Please design the middle gear of a small reduction train in a toy robot. It has to take motion from one neighbour and pass it, slower, to the next. Quantity: 100,000 a year, two per robot.

It turns on a fixed 2.0 mm steel pin. Heights are measured along the pin from the gear's lower face. A round boss, 4.4 mm across, surrounds the pin up to 1.25 mm and is the lower stop. The upper stop is at 5.75 mm.

The driving pinion is acetal with 12 teeth, on a centre 11.0 mm away, and covers heights 0 to 2.5 mm. The driven wheel is acetal with 36 teeth, 12.0 mm away, between 3.0 and 5.5 mm. Both are module 0.5 with a 20° pressure angle; the pinion has a profile shift of +0.3, the wheel −0.3.

Speed is about 1100 rpm. With the motor stalled the gear carries 29 mN·m. It is greased once.

The centre distances settle the teeth: 11.0 mm with a 12-tooth driver gives 32, and 12.0 mm with a 36-tooth wheel gives 12. The two sets are moulded as one piece, so no joint has to carry torque between them. Nylon suits the acetal on both sides.

The large wheel is shifted by −0.3 and the small pinion by +0.3, which matches the mates and strengthens the pinion's roots. The pinion is the loaded end: 29 / 3 = 9.7 N on 2.5 mm of face gives about 26 MPa at stall, with a form factor of 0.3. Conditioned nylon bears that for a short stall.

A recess 5 mm wide and 1.4 mm deep takes the boss round the pin. The total length is 5.6 mm, which leaves 0.15 mm to each stop. The bore is 2.15 mm and, past its 0.3 mm lead-in, bears on the pin over 3.9 mm, enough to keep the wheel from wobbling.

The model, in CadQuery:

```python
"""Second gear."""

import math
import cadquery as cq

PIN_DRAFT = 0.6
GEAR_PLAY = 0.15
LEAD_IN = 0.3
MODULE, SHIFT, BACKLASH = 0.5, 0.3, 0.12
STAGES = [(10, 30), (12, 32), (12, 36), (12, 36)]  # pinion and wheel, from the motor on: 72 to 1
LAYER_PITCH = 3.0
GEAR_W = 2.5
OUTPUT_W = 4.5
GEAR_RECESS_D, GEAR_RECESS = 5.0, 1.4  # takes the boss of the gear's pin
PIN_D = 2.0


def sin(degrees):
    return math.sin(math.radians(degrees))


def cos(degrees):
    return math.cos(math.radians(degrees))


def tan(degrees):
    return math.tan(math.radians(degrees))


def polar(r, degrees):
    return (r * cos(degrees), r * sin(degrees))


def involute(teeth, module, shift, backlash):
    """The sketch of a 20 degree spur gear; the first tooth lies on +x."""
    pitch = module * teeth / 2
    base, tip, root = pitch * cos(20), pitch + module * (1 + shift), pitch - module * (1.25 - shift)

    def rolled(r):
        a = math.acos(min(base / r, 1))
        return math.degrees(math.tan(a) - a)

    def half(r):
        thickness = module * (math.pi / 2 + 2 * shift * tan(20)) - backlash / 2
        return math.degrees(thickness / (2 * pitch)) + rolled(pitch) - rolled(r)

    start = max(base, root)
    radii = (start, (2 * start + tip) / 3, tip)
    sketch = cq.Workplane("XY").moveTo(*polar(start, -half(start)))
    for k in range(teeth):
        at, following = 360 * k / teeth, 360 * (k + 1) / teeth
        rising = [polar(r, at - half(r)) for r in radii]
        falling = [polar(r, at + half(r)) for r in radii[::-1]]
        sketch = (
            sketch.threePointArc(*rising[1:])
            .lineTo(*falling[0])
            .threePointArc(*falling[1:])
        )
        if root < base:
            sketch = sketch.lineTo(*polar(root, at + half(root))).lineTo(*polar(root, following - half(root)))
        if k < teeth - 1:
            sketch = sketch.lineTo(*polar(start, following - half(start)))
    return sketch.close()


def gear_length(stage):
    return LAYER_PITCH + (OUTPUT_W if stage == len(STAGES) - 2 else GEAR_W) + 0.1


stage = 1
length = gear_length(stage)

wheel = involute(STAGES[stage][1], MODULE, -SHIFT, BACKLASH).extrude(GEAR_W)
pinion = involute(STAGES[stage + 1][0], MODULE, SHIFT, BACKLASH).extrude(length)

# drafted recess, then a straight pin hole with a lead-in at its start
recess_r = GEAR_RECESS_D / 2
bore_r = (PIN_D + GEAR_PLAY) / 2
bore = (
    cq.Workplane("XZ")
    .polyline([
        (0, 0),
        (recess_r + GEAR_RECESS * tan(PIN_DRAFT), 0),
        (recess_r, GEAR_RECESS),
        (bore_r + LEAD_IN, GEAR_RECESS),
        (bore_r, GEAR_RECESS + LEAD_IN),
        (bore_r, length),
        (0, length),
    ])
    .close()
    .revolve(360, (0, 0, 0), (0, 1, 0))
)

result = wheel.union(pinion).cut(bore)
```
